Between a gearmotor and the case it bolts to, a short shaft carries a belt pulley, and the gearhead must not feel the belt. This part holds the shaft's two 6801 bearings (21 x 5 mm). From the face that meets the case, toward the motor, they sit at 1 to 6 mm and 14.5 to 19.5 mm, and the motor's face lies at 25 mm. The belt pulls sideways with up to 230 N, 15 mm beyond the case face. Motor and case are joined by four M3 screws on a 28 mm circle; the motor's pilot is 22 x 2.5 mm, and the case has a 22.1 mm slot along which everything slides 1 mm either way, inside a 38.5 mm opening. Two set screws in the shaft, at 10.25 mm and 90° apart, must be reachable. It works dry; 1000 are made a year.

The belt overhangs the first bearing's middle by 18.4 mm, and the bearings are 13.5 mm apart. The near one therefore carries 230 x 31.9 / 13.5 = 543 N and the far one 313 N, so both must sit in rigid metal, in line with the motor.

I turn the block from 6061 bar. The 21 mm bearing bore and the 22 mm motor recess are cut in one chucking and so share an axis. Both bearings go in from the motor's side against a shoulder with a 19 mm mouth, and a snap ring in a 21.8 mm groove holds them.

The outside is 36 mm, which leaves over 1 mm all round in the opening for the sliding. A 22 mm pilot, 2.5 mm long, guides the block in the case's slot.

The M3 screws pass right through, so one set clamps motor, block and case. Two 5 mm radial holes between them admit the key for the set screws.

The model, in build123d:

```python
"""Bearing block. The face that meets the case lies at z = 8, and z runs toward the motor."""

from build123d import *

SIDES = (1, -1)  # either way along an axis
UP = (Align.CENTER, Align.CENTER, Align.MIN)
CHAMFER = 0.5
M3_CLEAR = 3.4
SPIGOT_FACE = 8
MOTOR_D = 36
MOTOR_PILOT_D = 22
MOTOR_PILOT_L = 2.5
MOTOR_PCD = 28
BLOCK_L, BLOCK_MOUTH, BLOCK_PILOT_PLAY, BLOCK_RECESS, ACCESS_D, ACCESS_ANGLES = 25, 19, 0.04, 3, 5, (45, 135)  # the block's bearings take the belt's pull off the gearhead
INPUT_BEARING_D = 21
INPUT_BEARING_W = 5
INPUT_BEARING_AT = 9
INPUT_COLLAR_L = 8.5
RING_GROOVE_D = 21.8
RING_GROOVE_W = 1.1
LEAD_IN = 0.3
MOTOR_AT = SPIGOT_FACE + BLOCK_L
INPUT_COLLAR_AT = INPUT_BEARING_AT + INPUT_BEARING_W
INPUT_BEARINGS = (INPUT_BEARING_AT, INPUT_COLLAR_AT + INPUT_COLLAR_L)
COUPLING_AT = INPUT_COLLAR_AT + INPUT_COLLAR_L / 2
RING_AT = INPUT_BEARINGS[1] + INPUT_BEARING_W
MOTOR_BOLTS = [(s * MOTOR_PCD / 2, 0) for s in SIDES] + [(0, s * MOTOR_PCD / 2) for s in SIDES]  # clear of the belt's runs


def turned(profile):
    """A solid of revolution about z from points (radius, z)."""
    with BuildPart(mode=Mode.PRIVATE) as solid:
        with BuildSketch(Plane.XZ):
            Polygon(*profile, align=None)
        revolve(axis=Axis.Z)
    return solid.part


def radial_hole(d, z, angle, reach):
    """A hole from the axis outward."""
    return Solid.make_cylinder(d / 2, reach, Plane((0, 0, z), z_dir=Vector(1, 0, 0).rotate(Axis.Z, angle)))


def block_outside():
    """Radius and z, from the pilot that slides in the case's slot to the motor's face."""
    pilot, r, end = MOTOR_PILOT_D / 2, MOTOR_D / 2, SPIGOT_FACE - MOTOR_PILOT_L
    return [(pilot - LEAD_IN, end), (pilot, end + LEAD_IN), (pilot, SPIGOT_FACE), (r - CHAMFER, SPIGOT_FACE), (r, SPIGOT_FACE + CHAMFER), (r, MOTOR_AT - CHAMFER), (r - CHAMFER, MOTOR_AT)]


def block_bore():
    """Radius and z, from the recess for the motor's pilot to the mouth behind the bearings."""
    recess, r, floor = (MOTOR_PILOT_D + BLOCK_PILOT_PLAY) / 2, INPUT_BEARING_D / 2, MOTOR_AT - BLOCK_RECESS
    return [(recess + LEAD_IN, MOTOR_AT), (recess, MOTOR_AT - LEAD_IN), (recess, floor), (r + LEAD_IN, floor), (r, floor - LEAD_IN), (r, INPUT_BEARING_AT),
            (BLOCK_MOUTH / 2, INPUT_BEARING_AT), (BLOCK_MOUTH / 2, SPIGOT_FACE - MOTOR_PILOT_L)]


with BuildPart() as block:
    add(turned(block_outside() + block_bore()))
    with Locations((0, 0, RING_AT)):
        Cylinder(RING_GROOVE_D / 2, RING_GROOVE_W, align=UP, mode=Mode.SUBTRACT)
    with Locations(*[(x, y, SPIGOT_FACE) for x, y in MOTOR_BOLTS]):
        Cylinder(M3_CLEAR / 2, BLOCK_L, align=UP, mode=Mode.SUBTRACT)
    add([radial_hole(ACCESS_D, COUPLING_AT, angle, MOTOR_D) for angle in ACCESS_ANGLES], mode=Mode.SUBTRACT)  # for the set screws

result = block.part
```
